This pad supports the middle of a silicon wafer on a robot's carrying blade. Two are fitted to each blade, so we need 1,200 a year.

Take the blade's top face as datum. The pad drops from above into a round blind seat, 22 mm across and 0.5 mm deep. A rest 6 mm across in the middle of the floor stands 0.1 mm high and takes the pad's back. Soft adhesive needs 0.1 mm all round the rim. The wafer's back must lie 0.3 mm above the datum.

One pad may carry 0.63 N. It may touch no more than 8 mm² of the wafer, must leave no metal on it, and must give a sliding wafer no edge to catch on. Wafers arrive at up to 400 °C; the seat reaches about 235 °C.

A hot wafer that must stay free of metal calls for silicon carbide, with 0.05 mm of purer vapour-deposited carbide polished on top. The disc is pressed, sintered and ground, and its land is lapped to height.

The seat less the adhesive gap gives a diameter of 21.8 mm. The rest lies 0.4 mm below the blade's top, so a rim 0.4 mm thick comes flush before coating. From there a very flat cone rises 0.15 mm towards the middle, so that after coating only 0.05 mm of edge stands up, 0.25 mm below the wafer. A last step of 0.1 mm lifts a land 2.5 mm across clear of the cone, so that only 4.9 mm² touches the wafer. At 0.63 N that is 0.13 MPa.

The bare pad is 0.65 mm high in the middle; the coat brings the land to 0.3 mm above the blade. A 0.1 mm chamfer on the back's edge eases it into the seat.

CAD program (OpenSCAD, mm):

```openscad
// Centre pad. Height 0 is its flat back, 0.4 mm below the blade's top.

$fn = 192;

COAT = 0.05;  // polished vapour-deposited SiC on the pad's top, which is drawn bare
SEAT_DEPTH = 0.5;  // shallow, to keep the blade strong
ENTRY_CHAMFER = 0.1;  // on the edge of the pad's back
BOND_LINE = 0.1;  // adhesive fills this under a pad and round its rim, where air and surplus leave
CENTRE_SEAT_D = 22;
LAND_D = 2.5;
LAND_STEP = 0.1;  // height of the land over the slope
LAND_RISE = 0.3;
PAD_SUNK = SEAT_DEPTH - BOND_LINE;
PAD_HEIGHT = PAD_SUNK + LAND_RISE - COAT;

// Half section of a round shape, through points [radius, height].
module section(profile) {
    polygon(concat(
        [[0, profile[0][1]]],
        profile,
        [[0, profile[len(profile) - 1][1]]]
    ));
}

// From the pad's flat back up to its land.
function pad_profile(seat_d) =
    let (rim = seat_d / 2 - BOND_LINE, land = LAND_D / 2)
    [
        [rim - ENTRY_CHAMFER, 0],
        [rim, ENTRY_CHAMFER],
        [rim, PAD_SUNK],
        [land + LAND_STEP, PAD_HEIGHT - LAND_STEP],
        [land, PAD_HEIGHT]
    ];

rotate_extrude()
    section(pad_profile(CENTRE_SEAT_D));
```
